A rover's two suspension arms are coupled so that when one swings up, the other swings down. This part is the balance beam between their tie rods.

Datum: its upright pivot axis, at the rods' height.
- It turns ±8.6° on two ball bearings, 12 x 24 x 6, stacked from −6 to +6 on a post that is 15 mm thick below them.
- Each rod end has a ball 12 wide with an 8 mm bore, centred 160 mm to the left or right of the axis, and is held by an M8 x 25 screw.
- Each rod pulls with up to 860 N, both in the same direction, square to the beam.
- A ring, 44 across with three M3 screws on a 34 circle, closes the bearings from above.
- The floor lies 33 below; 15 is free above.

Two a year.

The rods pull midway between the bearings, so the hub has to rise around them while the arms stay underneath the rod ends. I mill it in one piece from 6061: arms 14 mm thick, and a hub 44 across and 26 high.

The arm's thickness comes from the rod-end screw. Of its 25 mm, 12 pass the ball and 13 hold in the M8 thread.

The hub's seat is 12 deep and bored 0.012 under size for a light press. Its floor has a 21 mm hole, which clears the post and touches only the outer ring.

The arms taper from 22 mm radius at the hub to 11 at the eyes, as the bending does. Four slots, 50 x 12, take metal from near the middle line, where it carries little. At the inner slots 860 N bends the arm to about 31 MPa. The strips beside a slot also bend on their own: sideways under the pull, and up and down under the twist, as the rods pull 13 above the middle of the arm's thickness. This is worst at the far ends of the outer slots, where each strip is only 6.8 wide. There the arm's bending is down to 16 MPa, but the pull, 430 N x 19 mm on each strip, adds up to 75, and the twist up to 47. That makes at most about 140 MPa in all, half of the yield strength of 6061-T6.

CAD program (OpenSCAD, mm):

```openscad
// Differential bar. z = 0 is the underside of its arms; the rods' height is z = 20.

$fn = 96;
eps = 0.01;

PITCH = 0.5;  // M3, ISO 261

BODY_W = 550;
PIVOT_Z = 405;
EDGE = 0.5;  // lead-in chamfer
IN_SMALL_SEAT = 0.012;
BAR_BEARING = [12, 24, 6];  // 6901
BAR_SEAT_D = BAR_BEARING[1] - IN_SMALL_SEAT;
SIDE_T = 6;
WALL_X = BODY_W / 2 - SIDE_T;
LEVER_Z = 89;
LEVER_T = 14;
LEVER_L = 70;
BALL_W = 12;
BAR_X = WALL_X - LEVER_Z - LEVER_T - BALL_W / 2;
BAR_T = 14;
BAR_HUB_R = 22;
BAR_EYE_R = 11;
BAR_LIP_D = 21;
BAR_SLOTS = [-115, -55, 55, 115];
BAR_SLOT = [50, 12];
TIE_ROD_Z = PIVOT_Z - LEVER_L;
BAR_Z = TIE_ROD_Z - BALL_W / 2 - BAR_T;
BAR_HUB_T = TIE_ROD_Z + BAR_BEARING[2] - BAR_Z;  // the rods pull midway between the two bearings
RETAINER_BOLTS = bolt_circle(34, 3, 90);
RETAINER_THREAD = [3, 8];  // diameter, depth
EYE_THREAD = 8;

function bolt_circle(circle, count, start = 0) =
    [for (k = [0 : count - 1])
        let (angle = start + 360 * k / count)
        circle / 2 * [cos(angle), sin(angle)]];

module disc(d, z0, z1) {
    translate([0, 0, z0])
        cylinder(d = d, h = z1 - z0);
}

module drill(points, d, z, depth) {
    for (p = points)
        translate(p)
            disc(d, z - depth, z + eps);
}

module lead_in(d, z) {
    translate([0, 0, z - EDGE])
        cylinder(r1 = d / 2, r2 = d / 2 + EDGE + eps, h = EDGE + eps);
}

module slot(length, width) {
    hull()
        for (side = [-1, 1])
            translate([side * (length - width) / 2, 0])
                circle(d = width);
}

module bar_outline() {
    hull() {
        circle(BAR_HUB_R);
        for (side = [-1, 1])
            translate([side * BAR_X, 0])
                circle(BAR_EYE_R);
    }
}

module bar() {
    difference() {
        union() {
            linear_extrude(BAR_T)
                bar_outline();
            disc(2 * BAR_HUB_R, 0, BAR_HUB_T);
        }

        disc(BAR_SEAT_D, BAR_HUB_T - 2 * BAR_BEARING[2], BAR_HUB_T + eps);
        lead_in(BAR_SEAT_D, BAR_HUB_T);
        disc(BAR_LIP_D, -eps, BAR_HUB_T + eps);

        for (x = BAR_SLOTS)
            translate([x, 0, -eps])
                linear_extrude(BAR_T + 2 * eps)
                    slot(BAR_SLOT[0], BAR_SLOT[1]);

        drill([[-BAR_X, 0], [BAR_X, 0]], EYE_THREAD, BAR_T, BAR_T + eps);
        drill(RETAINER_BOLTS, RETAINER_THREAD[0], BAR_HUB_T, RETAINER_THREAD[1]);
        drill(RETAINER_BOLTS, RETAINER_THREAD[0] - PITCH, BAR_HUB_T, RETAINER_THREAD[1] + 3 * PITCH);
    }
}

bar();
```
